The exhaust of a mower's engine leaves through a short steel pipe that passes down through the deck plate. The pipe needs a fixing to the plate's underside.

- Pipe: 28 mm outside with a 1.5 mm wall, weighing about 0.2 kg. It is upright through the deck and bends forward just below it, so its weight hangs about 30 mm ahead of the axis.
- Hole in the deck: 34 mm, round the same axis. The fixing should close the gap round the pipe.
- Two M6 threads are fixed in the deck, 30 mm to the left and right of the axis. Bolts enter from below.
- Hot pipe, constant vibration, wet grass.
- 600 a year.

The pipe is so light that even ten times its weight is only 20 N. At 30 mm ahead of the bolts that is 0.6 N·m, or 300 N·mm of twist in each ear. Beside the bolt's head the ear is 24 mm wide, so the shear is 3 x 300 / (24 x 1.5²) = 17 MPa, which is little for S235. Thickness is therefore set by welding: 1.5 mm plate matches a thin exhaust tube, so both heat alike and neither burns through.

The shape follows the three holes. A round middle of 21 mm radius covers the deck's hole with 4 mm to spare all round. Two ears of 9 mm radius hold the bolts, in 6.6 mm holes that forgive a slightly crooked weld. The pipe's hole is 28.3 mm, close enough for a thin fillet.

It is laser cut from S235 and tumbled. After welding, pipe and flange get one coat of heat-resistant paint, since powder would burn off.

The part in OpenSCAD (millimetres):

```openscad
// Pipe flange.

$fn = 96;

SIDES = [1, -1];  // right, left
T_COVER = 1.5;
CLEAR_6 = 6.6;  // ISO 273 clearance holes
PIPE_D = 28;
PIPE_BOLT = 30;
eps = 0.01;

module edge() {
    hull() {
        circle(PIPE_D / 2 + 7);
        for (s = SIDES)
            translate([s * PIPE_BOLT, 0])
                circle(9);
    }
}

// A round hole through the plate.
module hole(d) {
    translate([0, 0, -eps])
        cylinder(d = d, h = T_COVER + 2 * eps);
}

difference() {
    linear_extrude(T_COVER)
        edge();
    hole(PIPE_D + 0.3);
    for (s = SIDES)
        translate([s * PIPE_BOLT, 0, 0])
            hole(CLEAR_6);
}
```
